Between the side of a milling head and the back plate of its control box there must be a gap, because the wing of a clear tool guard slides up into it when the guard is set high. The wing is 3 mm thick, stands 0.8 mm off the head and reaches 61.7 mm above the head's underside; the head's flat side runs from 35 mm in front of the spindle axis to 94 mm behind it and is 111.5 mm high. Three M5 screws cross the gap, 71 mm up at 15 mm in front and 44 mm behind, and 100 mm up at 44 mm behind; a palm may strike the box with 100 N at 61 mm up, and 3,000 parts are needed a year.

The wing needs 3.8 mm, so a 5 mm gap leaves 1.2 mm free. Sheet of that thickness sets the gap by itself, and a laser cuts outline and holes with nothing left to machine.

I make it one plate. Three loose tubes would have to be held in line while the screws go in, and would leave the back plate unsupported between them. The spacer runs from 29 mm in front of the axis to 60 mm behind, and from 64 mm up to the head's top edge, so it clears the raised wing by 2.3 mm and surrounds all three screws. A blow at 61 mm lands only 3 mm below its lower edge and hardly bends the back plate.

Aluminium weighs 89 × 47.5 × 5 mm³ × 2.7 g/cm³ = 57 g and needs no paint. The 5.5 mm holes give the screws some play.

The model, in CadQuery:

```python
"""Control spacer."""

import cadquery as cq

CLEAR = {3: 3.4, 4: 4.5, 5: 5.5, 6: 6.6, 8: 9, 10: 11}
BOX_HALF = 43.5
BOX_H = 111.5
GUARD_LIFT = 62
CONTROL_FRONT = -29
CONTROL_REAR = 60
CONTROL_GAP, CONTROL_SPACER_Z = 5, GUARD_LIFT + 2  # the raised guard passes between head and control box
CONTROL_RIGHT = -BOX_HALF - CONTROL_GAP

CONTROL_PLATE_SCREWS = [(-15, 71), (44, 71), (44, 100)]

plane = cq.Workplane("YZ", origin=(CONTROL_RIGHT, 0, 0))

spacer = (
    plane
    .moveTo((CONTROL_FRONT + CONTROL_REAR) / 2, (CONTROL_SPACER_Z + BOX_H) / 2)
    .rect(CONTROL_REAR - CONTROL_FRONT, BOX_H - CONTROL_SPACER_Z)
    .extrude(CONTROL_GAP)
    .edges("|X")
    .fillet(2)
)
spacer = spacer.cut(
    cq.Workplane("YZ", origin=(CONTROL_RIGHT, 0, 0))
    .pushPoints(CONTROL_PLATE_SCREWS)
    .circle(CLEAR[5] / 2)
    .extrude(CONTROL_GAP)
)

result = spacer
```
